The front half of a fan's motor case holds the motor, carries the rear guard and joins the head to its neck.

Datum: the shaft's axis at the case's front face; x is sideways, y up.
- Motor: 230 V, 15 W, with a frame 48 mm wide, from y = 17.5 to -33.5. It seats 11 mm behind the face, on two M4 studs at x = ±19 that pass through 6 mm steel sleeves. Its front bearing is 14 mm across. Its coil, 27 mm wide, hangs down to y = -42.5 and comes to 4 mm behind the face.
- Guard: a flat plate on the face, with 2.9 mm tapping screws at (±28, -12) and (±14, 14.5). Its sprue leaves a stub of up to 0.5 mm at (25, 9). The housing's own sprue belongs at (0, 14), where the plate has a pocket for its stub.
- Rear cover: joins 30 mm behind the face, with 2.9 mm screws at (±28, -12). Its lip enters the housing by 2 mm, 1.25 mm inside the outline.
- Neck: a fork with an 18.2 mm slot, its M5 axis 74 mm below and 15.5 mm behind the datum. Its flat floor lies 11.3 mm from that axis. The screw clamps with up to 800 N.
- Tilt ends at 40° up and 12° down.
- Cooling air must pass; fingers must not.
- Mains enclosure without earth; 35 °C rooms, all day.
- 200,000 a year.

A warm motor and mains leads behind a plastic wall call for a flame-retardant grade, so the housing is moulded in PC-ABS V0, with 2.2 mm walls. Without its lug it is 70 mm wide and 73 mm high.

Two bosses carry the motor's feet. Their bores are 6.3 mm, to take the steel sleeves, so the nuts pull on steel and not on plastic that creeps. Eleven slots, 2.2 mm wide, let cooling air out at the front.

The tilt lug is part of the housing. Solid, 18 mm of plastic would sink, so it is cored from both sides to a 3 mm web, with a rim and a boss round the screw. Even if the boss alone carried the 800 N, it would see about 11 MPa. Two heels on the lug meet the fork's floor and end the tilt at 40° and 12°.

The long screw bosses stand off the side walls, which are hollowed a little beside them to leave thicker mould steel. The mould cores the case from the rear, and two slides form the lug.

The model, in FreeCAD:

```python
"""Motor housing. The shaft's axis is z, which points to the front; the case's front face, the brief's datum, lies at z = -34."""

import math
import FreeCAD as App
import Part
from FreeCAD import Vector

WALL, DRAFT = 2.2, 1  # mouldings
PLATE_Z = -34
MOTOR_Z = -45
STUD_X = 19
LIMITER_D = 6  # steel sleeves in the housing's bosses take the pull of the motor's nuts
CASE_W, CASE_TOP, CASE_BOTTOM, CASE_CORNER = 70, 22.5, -50.5, 16
SPLIT_Z = -64
LIP = 2
LIP_STEP = 1
CASE_SCREWS, TOP_SCREWS = [(-28, -12), (28, -12)], [(-14, 14.5), (14, 14.5)]
BOSS_R, BOSS_GAP = 3, 2.4  # just in front of the step for the lip, the long bosses stand about this far off the wall; the mould's steel between them thins to 1.6 at the floor
VENT_PITCH = 4.6
VENT_W = 2.2
VENT_L = 20
VENT_Y = -24
FRONT_VENTS = range(-5, 6)
BEARING_HOLE = 17
GUARD_SPRUE = (25, 9)
SPRUE_POCKET, SPRUE_ROOM = 6, 1  # each sprue leaves a stub of up to 0.5, which stands free in a pocket of the other piece
PIVOT_DROP = 74
PIVOT_BACK = 49.5
TILT_UP = 40
TILT_DOWN = 12
LUG_W, LUG_R, LUG_WEB, HEEL = 18, 11, 3, 13
FORK_DEPTH = 11.3


def rib(length, low, high, width):
    """A rib along x that is width thick at z = low and thickens toward z = high by its draft."""
    root = width + abs(high - low) * 0.021
    section = [(-width / 2, low), (width / 2, low), (root / 2, high), (-root / 2, high), (-width / 2, low)]
    wire = Part.makePolygon([Vector(-length / 2, y, z) for y, z in section])
    return Part.Face(wire).extrude(Vector(length, 0, 0))


def case_outline(z, inset=0):
    half, centre = CASE_W / 2 - inset, CASE_BOTTOM + CASE_W / 2
    top, corner = CASE_TOP - inset, CASE_CORNER - inset
    bend = corner * (1 - math.sqrt(0.5))
    right, left = Vector(half, centre, z), Vector(-half, centre, z)
    right_side, right_top = Vector(half, top - corner, z), Vector(half - corner, top, z)
    left_side, left_top = Vector(-half, top - corner, z), Vector(-half + corner, top, z)
    edges = [
        Part.LineSegment(right, right_side),
        Part.Arc(right_side, Vector(half - bend, top - bend, z), right_top),
        Part.LineSegment(right_top, left_top),
        Part.Arc(left_top, Vector(-half + bend, top - bend, z), left_side),
        Part.LineSegment(left_side, left),
        Part.Arc(left, Vector(0, CASE_BOTTOM + inset, z), right),
    ]
    return Part.Wire([edge.toShape() for edge in edges])


def case(end, inset, corner):
    """A solid half of the case, from the split to z = end."""
    front = end - inset
    narrowing = (front - SPLIT_Z) * math.tan(math.radians(DRAFT))
    solid = Part.makeLoft([case_outline(SPLIT_Z, inset), case_outline(front, inset + narrowing)], True, True)
    rim = [edge for edge in solid.Edges if edge.BoundBox.ZMin > front - 1]
    return solid.makeFillet(corner - inset, rim)


def heel(x, tilt):
    """The heel's corner, turned about the pivot by the tilt."""
    c, s = math.cos(math.radians(tilt)), math.sin(math.radians(tilt))
    return x * c + FORK_DEPTH * s, x * s - FORK_DEPTH * c


def circles(places, z, radius, height, taper):
    end = radius - abs(height) * math.tan(math.radians(taper))
    return [Part.makeCone(radius, end, abs(height), Vector(x, y, z), Vector(0, 0, height)) for x, y in places]


def slot(x, y, z, length, width, depth):
    """A slot along y, cut down from z."""
    r, reach = width / 2, (length - width) / 2
    a, b = Vector(x + r, y - reach, z), Vector(x + r, y + reach, z)
    c, d = Vector(x - r, y + reach, z), Vector(x - r, y - reach, z)
    edges = [
        Part.LineSegment(a, b),
        Part.Arc(b, Vector(x, y + length / 2, z), c),
        Part.LineSegment(c, d),
        Part.Arc(d, Vector(x, y - length / 2, z), a),
    ]
    return Part.Face(Part.Wire([edge.toShape() for edge in edges])).extrude(Vector(0, 0, -depth))


floor = PLATE_Z - WALL
studs = [(-STUD_X, 0), (STUD_X, 0)]
heels = heel(-HEEL, -TILT_DOWN), heel(HEEL, TILT_UP)
top = PIVOT_DROP + CASE_BOTTOM + 4
corners = [  # the heels meet the fork's floor at the ends of the tilt
    Vector(x, y, 0)
    for x, y in (
        heels[0],
        (0, -LUG_R - 0.2),
        (LUG_R - 3, -LUG_R + 3),
        heels[1],
        (LUG_R, top - 12),
        (LUG_R, top),
        (-LUG_R, top),
        (-LUG_R - 1, 6),
    )
]


def lug_outline(z, inset, top_inset):
    """The lug's outline at height z, with its top side moved in by top_inset and the others by inset."""
    count = len(corners)
    insets = [inset] * count
    insets[5] = top_inset
    sides = [(corners[(i + 1) % count] - corners[i]).normalize() for i in range(count)]
    bends = []
    for i, corner in enumerate(corners):
        u, v = sides[i - 1], sides[i]
        point = corner + (v * insets[i - 1] - u * insets[i]) * (1 / u.cross(v).z) + Vector(0, 0, z)
        if i in (1, 2):  # rounded between the heels
            radius, half_turn = 6 - inset, u.getAngle(v) / 2
            reach = radius * math.tan(half_turn)
            middle = point + (v - u).normalize() * (radius / math.cos(half_turn) - radius)
            bends.append((point - u * reach, middle, point + v * reach))
        else:
            bends.append((point,))
    edges = []
    for i, bend in enumerate(bends):
        if len(bend) == 3:
            edges.append(Part.Arc(*bend).toShape())
        edges.append(Part.LineSegment(bend[-1], bends[(i + 1) % count][0]).toShape())
    return Part.Wire(edges)


def drafted(inset, top_inset, height, draft):
    """A solid that rises from the lug's outline in the XY plane and narrows by its draft, with sharp corners."""
    narrowing = height * math.tan(math.radians(draft))
    start = lug_outline(0, inset, top_inset)
    end = lug_outline(height, inset + narrowing, top_inset + narrowing)
    return Part.makeLoft([start, end], True, True)


# the lug is drawn flat, with the pivot along z
half_lug = drafted(0, 0, LUG_W / 2, DRAFT)
pocket = (  # cored from both sides
    drafted(2.8, 5, LUG_W / 2, -DRAFT)
    .translated(Vector(0, 0, LUG_WEB / 2))
    .cut(circles([(0, 0)], 0, 5.6, LUG_W, DRAFT))
)
lug = (
    half_lug.fuse(half_lug.mirror(Vector(0, 0, 0), Vector(0, 0, 1)))
    .cut(pocket)
    .cut(pocket.mirror(Vector(0, 0, 0), Vector(0, 0, 1)))
    .cut(Part.makeCylinder(2.65, 2 * LUG_W, Vector(0, 0, -LUG_W)))
)
# x to the rear, y up
lug.Placement = App.Placement(Vector(0, -PIVOT_DROP, -PIVOT_BACK), App.Rotation(Vector(0, 1, 0), 90))

housing = (
    case(PLATE_Z, 0, 3)
    .fuse(lug)
    .cut(case(PLATE_Z, WALL, 3))
    .cut(Part.Face(case_outline(SPLIT_Z, LIP_STEP)).extrude(Vector(0, 0, LIP + 0.2)))  # step for the cover's lip
)

# the motor's feet seat here
housing = housing.fuse(circles(studs, MOTOR_Z, 4.3, floor - MOTOR_Z, -0.6))

# the wall is hollowed a little beside the long bosses
housing = housing.cut(circles(CASE_SCREWS, SPLIT_Z, BOSS_R + BOSS_GAP, floor - SPLIT_Z, DRAFT))

# bosses for the guard's and the cover's screws
housing = housing.fuse(circles(CASE_SCREWS, SPLIT_Z, BOSS_R, floor - SPLIT_Z + 0.5, -0.6))
for x, y in CASE_SCREWS:
    housing = housing.fuse(rib(4.6, SPLIT_Z + LIP + 1, floor + 0.3, 1.1).translated(Vector(x * 1.12, y, 0)))

# short bosses, in front of the stator
housing = housing.fuse(circles(TOP_SCREWS, MOTOR_Z - 1, BOSS_R, floor - MOTOR_Z + 1.5, -0.6))

for places, z, depth in ((CASE_SCREWS, PLATE_Z, -13.5), (CASE_SCREWS, SPLIT_Z, 13.5), (TOP_SCREWS, PLATE_Z, -10.5)):
    housing = housing.cut(circles(places, z, 1.2, depth, 0.6))
housing = housing.cut(circles(studs, MOTOR_Z, LIMITER_D / 2 + 0.15, PLATE_Z - MOTOR_Z, 0.6))

vents = [slot(k * VENT_PITCH, VENT_Y, PLATE_Z, VENT_L, VENT_W, WALL) for k in FRONT_VENTS]
housing = housing.cut(vents).cut(Part.makeCylinder(BEARING_HOLE / 2, WALL, Vector(0, 0, floor)))

# keeps the wall whole under the pocket
housing = housing.fuse(
    Part.makeCone(
        SPRUE_POCKET / 2,
        SPRUE_POCKET / 2 + 1.5 * SPRUE_ROOM,
        SPRUE_ROOM,
        Vector(*GUARD_SPRUE, floor - SPRUE_ROOM),
    )
)
# clears the stub of the rear guard's sprue
housing = housing.cut(
    Part.makeCone(
        SPRUE_POCKET / 2,
        SPRUE_POCKET / 2 + SPRUE_ROOM / 2,
        SPRUE_ROOM,
        Vector(*GUARD_SPRUE, PLATE_Z - SPRUE_ROOM),
    )
)

result = housing.removeSplitter()
Part.show(result)
```
